Two air pressure regulators sit in a shallow recess in the white front of a machine. A coloured plate on the recess floor marks them as a group and keeps their nuts off the white paint.

- The recess is folded from 1.5 mm sheet and measures 150 × 100 mm inside. Its floor meets the walls in a 1.5 mm inside radius.
- The regulators stand 37 mm to each side of the middle. Their M28 × 1 threads, 11 mm long, come through from behind, and 4 mm nuts, 33 mm across flats, are tightened from the front.
- Operators touch it daily, sometimes with solvent on their gloves.
- 120 a year.

The regulators' own nuts can clamp the plate, so it needs no screws, only two 28.5 mm holes at ±37 mm.

It must lie flat on the floor. The bend radius takes up 1.5 mm along each wall, so I leave 2 mm all round and make the plate 146 × 96 mm, with 2 mm corner radii.

Thickness comes out of the thread: 11 mm less the 1.5 mm floor and the 4 mm nut leaves 5.5. With 1.5 mm sheet the nut is fully engaged and 4 mm of thread remain.

I choose 5052 aluminium, laser-cut and painted blue. If a nut scratches the paint or solvent lifts it, the metal underneath doesn't rust.

CAD program (FreeCAD, mm):

```python
"""Regulator plate."""

import FreeCAD as App
import Part
from FreeCAD import Vector

SKIN = 1.52
RECESS_HALF = (75, 50)
REGULATOR_X = (-37, 37)

half_x, half_y = RECESS_HALF[0] - 2, RECESS_HALF[1] - 2
plate = Part.makeBox(2 * half_x, 2 * half_y, SKIN, Vector(-half_x, -half_y, 0))
plate = plate.makeFillet(2, [e for e in plate.Edges if e.BoundBox.ZLength > SKIN / 2])

for x in REGULATOR_X:
    plate = plate.cut(Part.makeCylinder(28.5 / 2, SKIN + 2, Vector(x, 0, -1)))

result = plate
Part.show(result)
```
